At the left end of a freezer's evaporator, this part holds the tubes, hangs half of up to 8 kg from the ceiling and carries a removable drip tray. From the cabinet's centreline, front face and floor, twelve tubes expanded to 13.1 mm cross x -180 in four columns and three rows, 44 apart, centred at y 488, z 1934; ceiling threads (M4) are at x -200, y 348 and 603, z 2004.5; the fan cover's screws (4.2 mm) meet it at y 330, x -193, z 1870 and 1985; and two M14 heater glands pass at y 422 and 554, z 1853. The plate also carries the heater's cut-out on two 2.9 mm screws at y 385, z 1876 and 1900, a probe on a 4.2 mm screw at y 592, z 1900, an M4 earth stud at y 362, z 1970, and a cable grommet for a 20 mm hole at y 362, z 1930. The 0.91 mm tray has its lowest corner at x -228, y 635, z 1812, rises 3° forward and 1° to the right, has a 26 mm rear wall, and takes a 4.2 mm screw 284 ahead of its rear edge and 60 from its left; 3,000 a year, in frost and meltwater.

One plate can do all of this if each neighbour gets its own flange. I use 1.21 mm galvanised steel, laser-cut and braked: it resists meltwater, and is thick enough for tapping screws.

The tube holes are 13.1 mm, so the tubes grip the plate as they are expanded. A 30 mm flange at the top takes the ceiling screws, and a 24 mm flange at the front takes the fan cover. Both turn outward, away from the fins, and stiffen the plate.

The lower edge follows the tray's slope, 1.6 mm above its floor, so water passes beneath. At the rear a hook supports the last 11 mm of the tray, and a notch 29 mm high lets its 26 mm wall slide in. At the front a foot, 24 mm wide, turns inward onto the tray's floor and takes one screw from below. Staff can thus remove the tray with the evaporator in place.

Holes for the heater, its cut-out, a probe, the earth stud and a cable grommet are cut in the same blank.

CAD program (OpenSCAD, mm):

```openscad
// Left end plate. The drip tray slides into the hook at its rear, and is screwed to the foot at its front.

$fn = 96;

H = 2065;
PANEL = 0.91;
STOUT = 1.21;
WALL = 60; // foam
IN_TOP = H - WALL;
CLEAR = 4.5;
PILOT = 3.2;
NUT_HEAD = 0.5;
TUBE_PITCH = 44;
COLUMNS = 4;
FIN_HOLE = 13.1;
COIL_Y = 488;
COIL_Z = 1934;
END_X = 180;
END_REAR = 615;
END_LOW = 1858;
END_OUT = END_X + STOUT;
COVER_Y = 330;
TRAY_X = -228;
TRAY_Y = 635;
TRAY_Z = 1812;
TRAY_WALL = 26;
TRAY_SLOPE = 3;
TRAY_FALL = 1;
TRAY_FOOT_Y = -284;
HEATER_Z = 1853;
HEATER_Y = 1.5 * TUBE_PITCH;
WAY_Z = 1930;
CONDUIT = 20;
GROMMET_Y = 362;
CUTOUT_Y = 385;
CUTOUT_Z = 1888;
eps = 0.01;

COIL_SCREWS = [for (y = [COVER_Y + 18, END_REAR - 12]) [-END_X - 20, y]];
COVER_SCREWS = [for (z = [1870, 1985]) [-END_X - 13, z]];
PROBE_SCREWS = [[592, 1900]];
CUTOUT_SCREWS = [for (s = [-1, 1]) [CUTOUT_Y, CUTOUT_Z + s * 12]];
HEATER_NUTS = [for (s = [-1, 1]) [COIL_Y + s * HEATER_Y, HEATER_Z]];
EARTH_SCREWS = [[GROMMET_Y, 1970]];

module slope() {
    translate([TRAY_X, TRAY_Y, TRAY_Z]) rotate([-TRAY_SLOPE, 0, 0]) children();
}

module tray() {
    slope() rotate([0, -TRAY_FALL, 0]) children();
}

// Unit normal on the left of the line from p to q.
function left(p, q) = [p.y - q.y, q.x - p.x] / norm(q - p);

// Sheet t thick on the left of line, bent once to the left with an inside radius of t, length long along z.
module folded(line, t, length) {
    a = line[0];
    b = line[1];
    c = line[2];
    m = left(a, b);
    n = left(b, c);
    centre = b + (m + n) * (2 * t / (1 + m * n));
    start = atan2(-m.y, -m.x);
    turn = acos(m * n);
    steps = ceil($fn * turn / 360);
    bend = [for (i = [0 : steps]) let (w = start + turn * i / steps) [cos(w), sin(w)]];

    linear_extrude(length)
        polygon(concat(
            [a],
            [for (d = bend) centre + 2 * t * d],
            [c, c + n * t],
            [for (i = [steps : -1 : 0]) centre + t * bend[i]],
            [a + m * t]
        ));
}

// Height of the drip tray's underside over slope().
function tray_low(x) = (x - TRAY_X) * tan(TRAY_FALL);

top = IN_TOP - NUT_HEAD;

module plate() {
    translate([0, END_REAR, 0])
        rotate([90, 0, 0])
            folded(
                [[-END_X, END_LOW], [-END_X, top], [-END_X - 30, top]],
                STOUT,
                END_REAR - COVER_Y - 4
            );
    translate([0, 0, END_LOW])
        folded(
            [[-END_X - 24, COVER_Y], [-END_X, COVER_Y], [-END_X, END_REAR]],
            STOUT,
            IN_TOP - 4 - END_LOW
        );
}

foot_line = concat(
    [[-END_OUT - TRAY_X, 60]],
    [for (x = [END_OUT, END_X - 22]) [-x - TRAY_X, tray_low(-x) + PANEL]]
);

module foot() {
    translate([0, TRAY_FOOT_Y + 12, 0])
        rotate([90, 0, 0])
            folded(foot_line, STOUT, 24);
}

front = TRAY_FOOT_Y + 14;
over = TRAY_WALL + 3;
skirt_line = [
    [front, 70], [front, 2.5], [-42, 2.5], [-42, over], [1.5, over], [1.5, 0],
    [-11, 0], [-16, -3], [-16, -7], [16, -7], [16, 70]
];

module skirt() {
    translate([-END_OUT - TRAY_X, 0, tray_low(-END_X)])
        rotate([90, 0, 90])
            linear_extrude(STOUT)
                polygon(skirt_line);
}

// Holes through the side, at [y, z] points.
module side_holes(points, d) {
    for (p = points)
        translate([-END_X + eps, p[0], p[1]])
            rotate([0, -90, 0])
                cylinder(d = d, h = 5 + eps);
}

difference() {
    union() {
        plate();
        slope() {
            foot();
            skirt();
        }
    }

    side_holes(
        [for (i = [0 : COLUMNS - 1], j = [-1 : 1])
            [COIL_Y + (i - (COLUMNS - 1) / 2) * TUBE_PITCH, COIL_Z + j * TUBE_PITCH]],
        FIN_HOLE
    );
    side_holes(EARTH_SCREWS, CLEAR);
    side_holes(PROBE_SCREWS, PILOT);
    side_holes(HEATER_NUTS, 14.5);
    side_holes(CUTOUT_SCREWS, 2.2);
    side_holes([[GROMMET_Y, WAY_Z]], CONDUIT);

    for (p = COIL_SCREWS)
        translate([p[0], p[1], top - 5])
            cylinder(d = CLEAR, h = 5 + eps);

    for (p = COVER_SCREWS)
        translate([p[0], COVER_Y - eps, p[1]])
            rotate([-90, 0, 0])
                cylinder(d = PILOT, h = 5 + eps);

    // tray screw
    tray()
        translate([-END_X + 12 - TRAY_X, TRAY_FOOT_Y, 0])
            cylinder(d = PILOT, h = 12, center = true);
}
```
